Design the seat that a wheel's bearing box pushes up against, on a heavy rail cart. Datum: the axle's centre, with X toward the cart's end.

- Above: a 20 mm seat plate, underside 135 over the axle, tapped for two M20 bolts at X 166, 25 either side of the box's middle.
- Below: the box's packing, 110 wide, from X −95 to 205. Its top must meet your face 123 over the axle.
- A laminate key, 140 by 20 and centred at X 65, stands up to 8 mm above that face. It takes side thrust and moves 2 mm either way along X.
- The end plate's inner face is at X 620. A second seat stands upright at X −123 and is milled too, up to 25 below your face; above that its unmilled stock stands out to X −118.

The load is up to 128 kN upward when running, 135 at proof. The welded frame will be out of true, yet the faces of a pair of boxes must agree within 0.1 mm. 240 a year.

Welding distorts the frame by more than 0.1 mm, so the accurate face has to be cut afterwards. The pad is sawn from 120 × 16 mm S235 flat bar, welded under the seat plate, then faced to 12 mm. The 4 mm of stock absorbs the distortion, and 120 mm leaves 5 mm beside the packing on each side.

It is 718 mm long, from the end plate back to X −98. That leaves 25 mm to the milled face of the upright seat and 20 mm to the unmilled stock above it, so the cutter can run out within those 20 mm.

The key's groove is 156 × 20.2 mm and 9.5 deep. The 0.2 mm of play locates the box sideways, the extra 8 mm at each end covers the 2 mm setting, and the floor stays 1.5 mm clear of the key at its highest.

Two 22 mm holes let the M20 bolts through to the seat plate's threads.

CAD program (build123d, mm):

```python
"""Top pad. Its face on z = 0, Z up, X toward the cart's end.

The origin is the middle of that face, 261 from the axle toward the cart's end and 123 over it.
"""

from build123d import *

deck_l, wheelbase = 5600, 4300
axle_y = wheelbase / 2
plate_t = 20
deck_lip = 10
frame_y = deck_l / 2 - deck_lip - plate_t   # inner face of the end plates
pad_w = 120
top_pad_t = 12
pad_relief = 25                             # left out of the corner between the pads, for the cutter
box_face = 115                              # axle to the two feet of a bearing box
insulation_t, shim_t, leaf_t = 3, 3, 2
shim_pack = (leaf_t, shim_t)                # as built; the leaf is chosen to suit in steps of 0.1
pack_t = sum(shim_pack)                     # all the shims between a box's insulation and the pad
box_set = 2                                 # how far a bearing box can be set either way
back_y = axle_y - box_face - insulation_t - pack_t
box_bolt_at, box_bolt_side = 166, 25
foot_key, foot_key_at = (140, 20, 20), 65   # length, width, height; its middle from the axle
key_in_box = 6
key_play, key_run = 0.2, 8                  # how much wider the pad's groove is, and how much longer at each end
key_clear = 1.5                             # from the key to the groove's floor with the leaf out, since laminate sheet varies in thickness
key_in_pad = foot_key[2] - key_in_box - insulation_t - pack_t + box_set + key_clear
key_groove = (foot_key[0] + 2 * key_run, foot_key[1] + key_play)
clearance = {4: 4.5, 5: 5.5, 6: 6.6, 8: 9, 10: 11, 12: 13.5, 16: 17.5, 20: 22}


def drilled_plate(shape, t, *holes):
    """A sketch extruded by t, with through holes: (diameter, places) for each size."""
    with BuildPart() as part:
        extrude(shape, t)
        for d, places in holes:
            with Locations(*places):
                Hole(d / 2)
    return part.part


def oblong(x, y, radius=0):
    with BuildSketch() as sketch:
        RectangleRounded(x, y, radius) if radius else Rectangle(x, y)
    return sketch.sketch


top_pad_l = frame_y - back_y - pad_relief
top_pad_axle = axle_y - frame_y + top_pad_l / 2
top_pad_holes = [(top_pad_axle + box_bolt_at, s * box_bolt_side) for s in (-1, 1)]
top_pad_key = top_pad_axle + foot_key_at

with BuildPart() as part:
    add(drilled_plate(oblong(top_pad_l, pad_w), top_pad_t, (clearance[20], top_pad_holes)))
    with BuildSketch():
        with Locations((top_pad_key, 0)):
            SlotOverall(*key_groove)
    extrude(amount=key_in_pad, mode=Mode.SUBTRACT)

result = part.part
```
